Two switchgear boxes stand one above the other in a generator set and need a support at each side, so that they don't sway on the road.

- Datum: x from the boxes' back toward the outside of the set, z from the ground.
- The boxes are 126 mm deep. The upper one ends at z = 1,145.
- Their sides have 6.6 mm holes at x = 92, z = 380, 470, 630 and 1,000. Bolts go in from inside the boxes, and nobody can hold a nut outside.
- On one side the sockets' box stands 13 mm away. Cables cross to it through three sleeves at x = 40, z = 527, 694 and 768, whose rims reach x = 75.
- The skid's floor is at z = 121. Its side rail has an upright web at x = 145 up to z = 205, and a top flange whose edge is at x = 140, z = 295 to 300. All of it can be welded to.
- Both boxes weigh 45 kg together. Take it all at z = 680, with 1 g across the set, shared by the two supports.
- 800 a year.

This is a flat plate on edge, welded to the floor, the rail's web and its top flange. Three joints at different heights make a stiff foot without a bracket. It is laser-cut from S235, so the outline can follow the rail at no extra cost.

The plate is 6.35 mm thick because the bolts thread straight into it: four tapped M6 holes, each with a full diameter of thread and no nuts.

Above the rail it narrows to 44 mm, from x = 78 to 122, which clears the cable sleeves and stays behind the boxes' front. Where the taper ends, at z = 400, each plate takes 221 N, 280 mm higher up: 62 N m over 6.35 x 44² / 6 = 2,050 mm³, or 30 MPa. The worst section is just below, through the bolt hole at z = 380: 66 N m over the 2,130 mm³ that the hole leaves, or 31 MPa. Along the set the thin plate would bend easily, but there the boxes tie the pair into a frame.

The part in FreeCAD (millimetres):

```python
"""Box upright. Welded to the floor and to the rail's web and top flange, one on each side of the boxes; 1 g sideways bends the pair to 31 MPa."""

import FreeCAD as App
import Part
from FreeCAD import Vector

FLOOR_T = 3.04
PLATE = 4.76
HEAVY = 6.35
WIDTH = 980
BASE_H = 300
SIDE_X = WIDTH / 2
BAND_Z, WEB_X, RAIL_TOP = 205, 440, 60
INNER_X = WEB_X - PLATE
FORK_Z = 80
FORK_H = 76.2
FLOOR_Z = FORK_Z + FORK_H / 2
FLOOR_TOP = FLOOR_Z + FLOOR_T
BOX_X = 290
UPRIGHT_X, UPRIGHT_BOLTS = (78, 122), [(92, z) for z in (380, 470, 630, 1000)]
Y = Vector(0, 1, 0)

(back, face), web, edge, top = UPRIGHT_X, INNER_X - BOX_X, SIDE_X - RAIL_TOP - BOX_X, UPRIGHT_BOLTS[-1][1] + 20

corners = [
    (back, FLOOR_TOP),
    (web, FLOOR_TOP),
    (web, BAND_Z - 10),
    (edge, BAND_Z + 20),
    (edge, BASE_H + 10),
    (face, BASE_H + 100),
    (face, top),
    (back, top),
]
points = [Vector(x, -HEAVY / 2, z) for x, z in corners]
upright = Part.Face(Part.makePolygon(points + points[:1])).extrude(Y * HEAVY)

# Round the two top corners
top_corners = [e for e in upright.Edges if abs(e.CenterOfMass.z - top) < 0.01 and abs(e.Length - HEAVY) < 0.01]
upright = upright.makeFillet(6, top_corners)

bolts = [Part.makeCylinder(6 / 2, 2 * HEAVY, Vector(x, -HEAVY, z), Y) for x, z in UPRIGHT_BOLTS]
result = upright.cut(bolts)
Part.show(result)
```
